In a micro servo's gear train, this piece drives the output wheel and carries the highest tooth force. It turns at up to 365 rpm on a greased 1 mm steel pin. Heights are from the top of the gear below it on that pin.

- Driven by an 8-tooth pinion, 22.5 degrees, shift +0.6, reaching up to 2.6 mm. Force 13 N, ratio 26:8.
- Drives a 23-tooth wheel, 25 degrees, shift -0.45, from 2.65 to 6.85 mm. Force 39 N, ratio 23:7.
- Both mates share one axis, 5.60 mm from the pin.
- A wheel on that axis passes below, its top at -0.25 mm.
- The upper thrust seat is at 7.05 mm. Leave 0.05 mm of float at each end.
- Above 4.05 mm the housing narrows to a radius of about 1.9 mm round the pin.
- Needed: 1,000,000 a year, for dry and damp air.

39 N on a seven-tooth pinion decides the material. Glass-filled nylon keeps more strength in damp air than plain nylon, and moulding wheel and pinion as one piece avoids a joint between them.

The centres give modules of 11.2 / 30 = 0.373 mm for the pinion and 11.2 / 34 = 0.329 mm for the wheel. The pinion meshes over the output wheel's full 4.2 mm, so force over face and module is 25 MPa before the effects of tooth shape, notch and rim. On the 2.3 mm wheel it is about 17 MPa. With those effects the roots see up to 86 MPa, about three quarters of what glass-filled nylon bears in damp air: it holds, but with no room for a narrower face.

The pinion's shift of +0.45 thickens its feet. Its tip radius is 1.77 mm, which still turns inside the narrow part of the housing, and 0.5 mm of material remains between root and bore.

At 6.95 mm high, the gear has a long bearing on the pin, with 0.03 mm of play. The pinion's upper ends are chamfered for assembly. The gate lies in a dimple under the wheel, away from the thrust face.

The model, in CadQuery:

```python
"""Third gear. z = 0 is the wheel's underside, 0.05 mm above the top of the gear below."""

from math import acos, cos, pi, radians, sin, tan
import cadquery as cq

BOTTOM_H = 5.7
MIDDLE_H = 10.3
SEAM_Z = BOTTOM_H + MIDDLE_H
DECK_SUNK = 1.1  # below the middle case's upper rim
DECK_Z = SEAM_Z - DECK_SUNK
CENTRES, MOTOR_CENTRES = 5.6, 5.3  # from the gear pin to the output and to the motor
SWELL = 0.04  # the first pair is nylon: it is moulded for centres this much shorter, and grows into them in room air
MESHES = [(9, 47, 20, 0.7, 0.7, 1.25, MOTOR_CENTRES - SWELL), (9, 41, 22.5, 0.4, 0.85, 1.1, CENTRES),
          (8, 26, 22.5, 0.6, 0.8, 1.15, CENTRES), (7, 23, 25, 0.45, 0.8, 1.1, CENTRES)]
WIDTHS = [0.8, 1.1, 2.3, 4.2]  # of the wheels
BACKLASH, TIP_ROOM = 0.04, 0.045
ROOT_ROUND = 0.45  # the height of the round root, in modules
LEAD_IN = 0.2  # of the small bores
RUN = 0.03
FLOAT, WHEEL_GAP = 0.05, 0.3  # between faces that bear on each other, and between wheels that pass
PIN_D = 1
GATE_X, DIMPLE_D, DIMPLE = -2.9, 1.1, 0.3  # the wheels' gates lie sunk, outside the thrust faces
GEAR1_SEAT = 0.2
GEAR1_Z = DECK_Z + GEAR1_SEAT + FLOAT
GEAR2_Z = GEAR1_Z + WIDTHS[0] + WHEEL_GAP
GEAR3_Z = GEAR2_Z + WIDTHS[1] + WHEEL_GAP
OUTPUT_Z = GEAR3_Z + WIDTHS[2] + WHEEL_GAP
COLLAR_Z = OUTPUT_Z + WIDTHS[3] + FLOAT  # the output's bearing hangs down to here
RIBS_Z = COLLAR_Z + 3 * FLOAT  # and the stop ribs and the pin's upper seat to here
GEAR_H = [GEAR3_Z - FLOAT - GEAR1_Z, OUTPUT_Z - FLOAT - GEAR2_Z, RIBS_Z - FLOAT - GEAR3_Z]  # gears 1 to 3, wheel and pinion together


def polar(r, angle):
    return r * cos(angle), r * sin(angle)


def teeth(mesh, pinion, gap_toward_minus_x=False):
    """Involute outline of a mesh's pinion or wheel, with round roots. The pinion takes the shift, the wheel gives it up."""
    z1, z2, pressure_angle, shift, pinion_addendum, wheel_addendum, centres = mesh
    m, alpha = 2 * centres / (z1 + z2), radians(pressure_angle)
    z, x, addendum = (z1, shift, pinion_addendum) if pinion else (z2, -shift, wheel_addendum)
    pitch_r = m * z / 2
    base_r, tip_r = pitch_r * cos(alpha), pitch_r + m * (addendum + x)
    root_r = tip_r - m * (pinion_addendum + wheel_addendum) - TIP_ROOM
    foot_r = max(base_r, root_r + ROOT_ROUND * m)
    involute = lambda angle: tan(angle) - angle
    half = lambda r: (pi / 2 + 2 * x * tan(alpha)) / z - BACKLASH / 4 / pitch_r + involute(alpha) - involute(acos(base_r / r))
    middle_r = 0.6 * foot_r + 0.4 * tip_r
    first = pi / z if gap_toward_minus_x and z % 2 == 0 else 0
    outline = cq.Workplane("XY").moveTo(*polar(foot_r, first - half(foot_r)))
    for k in range(z):
        a = first + 2 * k * pi / z
        outline = (
            outline
            .threePointArc(polar(middle_r, a - half(middle_r)), polar(tip_r, a - half(tip_r)))
            .threePointArc(polar(tip_r, a), polar(tip_r, a + half(tip_r)))
            .threePointArc(polar(middle_r, a + half(middle_r)), polar(foot_r, a + half(foot_r)))
            .threePointArc(polar(root_r, a + pi / z), polar(foot_r, a + 2 * pi / z - half(foot_r)))
        )
    return outline.close()


def eased_pinion(outline, height):
    """The teeth's upper ends are chamfered, to slide into mesh."""
    tip_r = max(v.Center().Length for v in outline.vertices().vals())
    cone = cq.Solid.makeCone(tip_r - 0.12 + height, tip_r - 0.12, height)
    return outline.extrude(height).intersect(cq.Workplane(obj=cone))


k = 2
shaft_d = PIN_D
on_pin = True

bore = cq.Workplane("XY").circle((shaft_d + RUN) / 2).extrude(GEAR_H[k])
lead_in = cq.Solid.makeCone(shaft_d / 2 + LEAD_IN, shaft_d / 2, LEAD_IN)
dimple = cq.Solid.makeCone(DIMPLE_D / 2, (DIMPLE_D - DIMPLE) / 2, DIMPLE, pnt=cq.Vector(GATE_X, 0, 0))

result = (
    teeth(MESHES[k], False, on_pin)
    .extrude(WIDTHS[k])
    .union(eased_pinion(teeth(MESHES[k + 1], True, on_pin), GEAR_H[k]))
    .cut(bore)
    .cut(cq.Workplane(obj=lead_in))
    .cut(cq.Workplane(obj=dimple))
)
```
